At the end of a welding positioner's torch holder, this piece grips the torch itself. Barrels range from 16 to 35 mm, and the torch with its lead weighs 2 kg. The holder's arm is a 12 mm round bar ending in a spigot 7.9 mm across and 4 mm long; it meets the piece square to the torch's axis. The user tightens by hand an M6 wing screw with a 25 mm shank, set a quarter turn round from the arm, which can press with about 800 N. Heat and spatter are close by. Production is 400 a year.

One ring with one screw covers all but the thinnest barrels. The bore is 36 mm, to pass the 35 mm torch. The wall is 5 mm, so the 25 mm screw reaches 20 mm inside. It touches a 16 mm barrel just as its head bottoms, so the real grip starts at about 17 mm; a longer screw would cure that.

That wall also gives the M6 thread 5 mm of grip. Pressing with 800 N bends the ring most at the tapped hole, where 18 mm of its 24 mm length is left: about 70 MPa, safe for S235. The 24 mm length gives the barrel a line to lie against, so it does not rock.

For the arm, a 13 mm flat is cut 1 mm deep, with an 8 mm hole in its middle. The wall there is 4 mm, so the spigot ends flush with the bore, and the bar's shoulder sits square for welding. The ring is turned from tube, and zinc-plated only after the arm is welded on: zinc under the weld would give off harmful fume and leave pores.

CAD program (FreeCAD, mm):

```python
"""Torch clamp."""

import FreeCAD as App
import Part
from FreeCAD import Vector

ROD_D = 12
ROD_SPIGOT = 8
RING_D = 46
RING_L = 24
RING_FLAT = 1
RING_BORE = 36

base = Vector(0, 0, -RING_L / 2)
ring = Part.makeCylinder(RING_D / 2, RING_L, base)
ring = ring.cut(Part.makeCylinder(RING_BORE / 2, RING_L, base))
ring = ring.makeChamfer(1, [e for e in ring.Edges if isinstance(e.Curve, Part.Circle)])

ring = ring.cut(Part.makeCylinder(ROD_SPIGOT / 2, RING_D, Vector(0, 0, 0), Vector(-1, 0, 0)))
ring = ring.cut(Part.makeCylinder((ROD_D + 1) / 2, RING_D, Vector(RING_FLAT - RING_D / 2, 0, 0), Vector(-1, 0, 0)))
ring = ring.cut(Part.makeCylinder(6 / 2, RING_D, Vector(0, 0, 0), Vector(0, 1, 0)))

result = ring
Part.show(result)
```
